A pocket compass needs a foot that carries its pivot pin upright and also holds the dial to the case, 20,000 times a year. Taking the dial's top face as datum, the dial and case floor together are 1.3 mm thick with a 2 mm hole through both, and the table is 0.9 mm below the floor's underside; the hub that swings above comes down to 1.2 mm over the datum. The pin is 0.815 mm in diameter and 5.5 mm long with a 0.1 mm edge chamfer, its point must stand 4.8 mm above the datum, and a fall may drive it down with about 4 N.

The pin's length and point height put its lower end 0.7 mm below the dial's face, inside the floor stack. So the foot is a rivet with a blind hole, turned from lead-free brass C260 that can be spun over without splitting.

A collar 2.8 mm across and 0.8 mm high sits on the dial, nearly 0.4 mm below the lowest reach of the hub. The 1.9 mm shank passes through both sheets, and its tail is spun into a head 2.8 mm across and 0.4 mm high, which stays 0.5 mm off the table.

The hole is reamed to 0.8 mm, 0.015 mm tight on the pin, and grips it for 1.4 mm. The pin's chamfered end lands on the drill's cone, which sets the height of the point and takes the blow of a fall. The hole ends about 0.4 mm above the floor's underside, so the tail is solid and spinning it over doesn't close the bore.

CAD program (FreeCAD, mm):

```python
"""Pivot foot."""

from math import radians, tan

import FreeCAD as App
import Part
from FreeCAD import Vector

CASE_T = 0.8
DIAL_T = 0.5
FOOT_D, FOOT_H = 2.8, 0.8  # collar on the dial
FOOT_SHANK_D = 1.9
FOOT_HEAD_H = 0.4
FOOT_BORE, PIN_TIGHT, PIN_SUNK = 0.8, 0.015, 1.5  # H7/s6, to the bottom of a blind hole
PIN_EDGE = 0.1
PIN_D = FOOT_BORE + PIN_TIGHT
FOOT_GRIP = DIAL_T + CASE_T
DRILL_ANGLE = 118


def drilled(d, depth):
    """A blind hole, with the drill's point on the origin."""
    point_h = d / 2 / tan(radians(DRILL_ANGLE / 2))
    point = Part.makeCone(0, d / 2, point_h)
    return point.fuse(Part.makeCylinder(d / 2, depth - point_h, Vector(0, 0, point_h)))


depth = PIN_SUNK + (PIN_D / 2 - PIN_EDGE) / tan(radians(DRILL_ANGLE / 2))
collar = Part.makeCylinder(FOOT_D / 2, FOOT_H)
shank = Part.makeCylinder(FOOT_SHANK_D / 2, FOOT_GRIP, Vector(0, 0, -FOOT_GRIP))
head = Part.makeCylinder(FOOT_D / 2, FOOT_HEAD_H, Vector(0, 0, -FOOT_GRIP - FOOT_HEAD_H))
foot = (
    collar
    .multiFuse([shank, head])
    .cut(drilled(FOOT_BORE, depth).translated(Vector(0, 0, FOOT_H - depth)))
    .removeSplitter()
)

result = foot
Part.show(result)
```
